Between the floor of a wall printer's head and the UV lamp below it there is a 15 mm space, which this part must bridge. Taking the floor's underside as z = 0, the lamp's top face is at z = -15 and measures 50 × 105 mm; the floor has two 4.5 mm holes 70 mm apart along the lamp's length, and the lamp has M4 threads 11 mm deep straight below them. The lamp weighs 0.33 kg, rides up and down with accelerations of 7 m/s², and must not rock; a sensor stands beside it, so nothing may stick out past the lamp's sides. The shop builds 300 printers a year.

Two loose spacers would fill the gap, but they would seat the lamp on two small rings and be awkward to hold while the screws go in. One solid block gives a seat 40 mm wide and 90 mm long, so the lamp can't rock across its line of screws.

The block is sawn from 15 mm aluminium flat bar. The bar's own thickness makes the height, and only two 4.5 mm holes, 70 mm apart, are drilled. Each leaves 7.75 mm of metal to the end of the block.

It stays 5 mm inside the lamp's long sides and 7.5 mm inside its ends, clear of the sensor. The load, 0.33 × (9.8 + 7) = 5.5 N, hardly matters. The aluminium is tumbled and left uncoated.

CAD program (FreeCAD, mm):

```python
"""Lamp mount. Here z = 0 is the lamp's top face, and the floor's underside is at z = 15."""

import FreeCAD as App
import Part
from FreeCAD import Vector

Y = Vector(0, 1, 0)
Z = Vector(0, 0, 1)
SIDES = (-1, 1)
CLEAR = {3: 3.4, 4: 4.5, 5: 5.5, 6: 6.6, 8: 9.0}
LAMP_MOUNT = (40, 90, 15)
LAMP_HOLES = 70


def drill(shape, points, way, d, depth):
    return shape.cut([Part.makeCylinder(d / 2, depth, p, way) for p in points])


length, width, height = LAMP_MOUNT
mount = Part.makeBox(length, width, height, Vector(-length / 2, -width / 2, 0))
mount = drill(mount, [Y * (s * LAMP_HOLES / 2) for s in SIDES], Z, CLEAR[4], height)

result = mount
Part.show(result)
```
